Under the nose of a robot's floor plate hang two rows of ballast bars, one behind the other, and each row has one of these among its layers, at most 12 mm high. The front row hangs on a single M6 bolt at x 214, y 0; the rear row on two M6 screws at x 182, y ±28 (x forward from the drive axle). The floor plate ends at x 230. Castors on both sides sweep circles of 40 mm radius about (164, ±101), and the rows must keep clear of these at every level. Each of these should weigh at least 0.2 kg. 800 a year.

The rows are 32 mm apart, so a bar 31 mm wide fills the space and leaves 1 mm between them. That small gap also keeps the front bar, on its single bolt, from turning.

Its length is 116 mm, which ends 3 mm short of the castors' sweep. The holes lie 3 mm ahead of the bar's middle, and the front bar then stops 3.5 mm inside the floor plate's edge.

One drawing serves both rows: a middle hole for the front, and two at ±28 mm for the rear, all 6.6 mm. The unused holes lose only a few grams.

It is cut from 10 mm S235 by laser, with drilled holes, 8 mm corner radii, tumbled and powder coated. About 3,440 mm² gives 0.27 kg.

The part in OpenSCAD (millimetres):

```openscad
// Nose ballast slab.
//
// The origin is at the middle hole, on the underside; x points forward, z up.

$fn = 96;

RIGHT = -1;
LEFT = 1;
SIDES = [RIGHT, LEFT];
CLEAR_6 = 6.6;  // clearance hole, ISO 273
NOSE_HOLES = [for (side = SIDES) [0, side * 28]];
NOSE_BALLAST_SIZE = [31, 116];
NOSE_HOLE_X = 3;
NOSE_SLAB = 10;
thickness = NOSE_SLAB;
outer_holes = CLEAR_6;
corner_radius = 8;

module rectangle_rounded(size, r) {
    offset(r = r)
        square([size[0] - 2 * r, size[1] - 2 * r], center = true);
}

linear_extrude(height = thickness)
    difference() {
        translate([-NOSE_HOLE_X, 0])
            rectangle_rounded(NOSE_BALLAST_SIZE, corner_radius);
        circle(d = CLEAR_6);
        for (p = NOSE_HOLES)
            translate(p)
                circle(d = outer_holes);
    }
```
